- The label of a heater's control panel: it carries the scale for the heat knob and hides three countersunk screw heads.
- It lies in a recess 60.2 mm high, 105 mm wide at the bottom and 95 mm at the top. Positions are from the recess's centre, x to the right and y up.
- Control bush M10 at (20, 1), with a nut 14 mm across flats on top.
- Two lamps at (-37, 15) and (-17, 15): 10 mm bodies, 13.5 mm lenses.
- The knob is 35 mm across. It points straight down at off and turns 300° clockwise.
- Bush nut and lamp snaps grip label and wall together, 3 mm in all; the wall is 2.5 mm of polypropylene.
- Wiped with water and 70% ethanol for years; the scale must not rub off.
- 1,500 a year.

The grip of 3 mm over a 2.5 mm wall leaves 0.5 mm for the label. I cut it from polycarbonate sheet on a laser, which engraves the scale in the same setting. Marks 0.3 mm deep can't be wiped away as surface print can.

The outline is 59 mm high, 104 mm wide at the bottom and 94 mm at the top, so it drops into the recess with about 0.6 mm to spare all round. The bush hole is 10.3 mm. The lamp holes are 11.5 mm, so the lenses still cover their edges by 1 mm.

There are 20 marks: one at off, then one every 12° from 72° to 288°, alternately long and short. They start at a radius of 16 mm, just under the knob's edge, so no gap shows, and end at 19 or 21.5 mm. An adhesive back holds the sheet, helped by nut and lamps. It must be an acrylic made for polypropylene, as ordinary label adhesive soon lifts from it.

The part in CadQuery (millimetres):

```python
"""Fascia."""

import cadquery as cq

FASCIA_W, FASCIA_TOP_W, FASCIA_H, FASCIA_T = 104, 94, 59, 0.5
LAMP_SPOTS = ((-37, 15), (-17, 15))
DIAL, POT_HOLE, LAMP_CLEAR = (20, 1), 10.3, 11.5
TICK_FIRST, TICK_STEP, TICK_FROM, TICK_SHORT, TICK_LONG, TICK_W, TICK_DEPTH = 72, 12, 16, 19, 21.5, 0.45, 0.3
TICKS = [(0, TICK_SHORT)] + [(TICK_FIRST + k * TICK_STEP, TICK_SHORT if k % 2 else TICK_LONG) for k in range(19)]


def mirrored(half):
    """A closed outline from its right half."""
    return half + [(-x, y) for x, y in reversed(half) if x]


def fascia_outline(taller=0):
    top_w = FASCIA_TOP_W - taller * (FASCIA_W - FASCIA_TOP_W) / FASCIA_H
    return mirrored([(FASCIA_W / 2, -FASCIA_H / 2), (top_w / 2, FASCIA_H / 2 + taller)])


fascia = (
    cq.Workplane("XY")
    .polyline(fascia_outline())
    .close()
    .pushPoints(LAMP_SPOTS)
    .circle(LAMP_CLEAR / 2)
    .pushPoints([DIAL])
    .circle(POT_HOLE / 2)
    .extrude(FASCIA_T)
)

for angle, reach in TICKS:
    tick = (
        cq.Workplane("XY", origin=(*DIAL, FASCIA_T))
        .transformed(rotate=(0, 0, -angle))
        .center(0, -(TICK_FROM + reach) / 2)
        .rect(TICK_W, reach - TICK_FROM)
        .extrude(-TICK_DEPTH)
    )
    fascia = fascia.cut(tick)

result = fascia
```
